An electron gun's filament is held by two conductors at −8 kV, side by side, one on each leg. Use one design for both sides; 40 a year. Each carries 40 A in high vacuum, close to a white-hot wire.

Datum: an M3 thread in the ceramic behind, z up, front toward −y. The ceramic's face is at y = 7 and ends at z = 9, with a seat 15.1 mm wide between ribs; the two seats are 17 mm apart. The filament's coil, 3.4 mm across, crosses in front at y = −3, z = 17. Its 1 mm leg points down at x = 0 and ends at z = 5. A 1 mm copper strip arrives on the outer side face, with an M4 screw at z = −14. A foil roof lies at z = 19.4, held by two M3 screws at x = ±3.5, y = 3.5 on the left conductor only; it clears the other by 1 mm, as touching both would short the filament. Behind the coil, metal at the same voltage must push the electrons forward. Filaments are changed often.

Heat and vacuum point to stainless 304: it stays strong, gives off little gas, and its resistance hardly matters. Over the 23 mm from strip to leg, 40 A lose only about 0.13 W in a 15 × 14 mm section.

The block is milled from bar, 15 mm wide to fit the seat, which leaves 2 mm between the pair. At z = 13 the front half stops as a ledge. The rear half rises to z = 19.4: it is the wall that turns the electrons forward, 1.3 mm behind the coil, and on the left block it carries the roof. The vents in its rear face open above the ceramic.

A 1.1 mm hole, 8 mm deep in the ledge, takes the leg, and an M4 set screw from the side clamps it, so once the roof is off, one screw frees each leg of the filament. Both M4 threads run right through the width. Either side can therefore face outward, and one part serves left and right.

But the through thread alone leaves no metal behind the leg where the screw presses, over about 4 mm, and brittle tungsten can snap there. So before the block is fitted, a second flat-point M4 × 6 set screw goes in from the inner side until it touches a 1.1 mm drill standing in the leg's hole; it stays there and backs the leg. Its outer end lies 0.95 mm inside the block's face, clear of the other block. The outer set screw and the roof's two M3 screws are silver-plated: bare stainless seizes on stainless in hot vacuum, and these screws are turned at every change. All four are bought screws, so the block itself is the same for both sides.

The blind M3 holes for the roof have 1.1 mm vents, so they trap no air.

The model, in CadQuery:

```python
"""Cathode block."""

import cadquery as cq

CLEAR = {3: 3.4, 4: 4.5, 5: 5.5, 6: 6.6, 8: 9, 10: 11, 12: 13.5, 16: 17.5}
GUN_FACE_Y = -10
CATHODE_W = 15
CATHODE_D = 14
CATHODE_ZS = (882, 916)
INSULATOR_T = 12
EMITTER_Y = GUN_FACE_Y - INSULATOR_T - CATHODE_D / 2
STRAP_Z = 889
CATHODE_SCREW_Z = 903
FILAMENT_Z = 920
FILAMENT_Y = EMITTER_Y - 3
FILAMENT_D = 3.4
FORMER_GAP = 0.7
FORMER_SCREWS = 7
FORMER_Z = FILAMENT_Z + FILAMENT_D / 2 + FORMER_GAP


def make_cathode_block():
    """Takes a strap below and a leg of the filament on its ledge; the wall behind turns the electrons forward. About its fixing screw."""
    low, ledge, top = (z - CATHODE_SCREW_Z for z in (*CATHODE_ZS, FORMER_Z))
    leg = FILAMENT_Y - EMITTER_Y

    body = (
        cq.Workplane("YZ")
        .polyline([
            (-CATHODE_D / 2, low),
            (CATHODE_D / 2, low),
            (CATHODE_D / 2, top),
            (0, top),
            (0, ledge),
            (-CATHODE_D / 2, ledge),
        ])
        .close()
        .extrude(CATHODE_W / 2, both=True)
    )
    fixing_hole = cq.Workplane("XZ").circle(CLEAR[3] / 2).extrude(CATHODE_D / 2, both=True)
    # M4 right through: the strap's screw below; above, a silver-plated set screw from the outer side clamps the leg against a second one from the inner side
    cross_holes = (
        cq.Workplane("YZ")
        .pushPoints([(0, STRAP_Z - CATHODE_SCREW_Z), (leg, ledge - 4)])
        .circle(4 / 2)
        .extrude(CATHODE_W / 2, both=True)
    )
    leg_hole = cq.Workplane("XY", origin=(0, leg, ledge)).circle(1.1 / 2).extrude(-8)
    # M3, for the roof's silver-plated screws
    former_holes = (
        cq.Workplane("XY", origin=(0, CATHODE_D / 4, top))
        .pushPoints([(-FORMER_SCREWS / 2, 0), (FORMER_SCREWS / 2, 0)])
        .circle(3 / 2)
        .extrude(-9.5)
    )
    vents = (
        cq.Workplane("XZ", origin=(0, CATHODE_D / 2, top - 8.5))
        .pushPoints([(-FORMER_SCREWS / 2, 0), (FORMER_SCREWS / 2, 0)])
        .circle(1.1 / 2)
        .extrude(CATHODE_D / 4)
    )
    return body.cut(fixing_hole).cut(cross_holes).cut(leg_hole).cut(former_holes).cut(vents)


result = make_cathode_block()
```
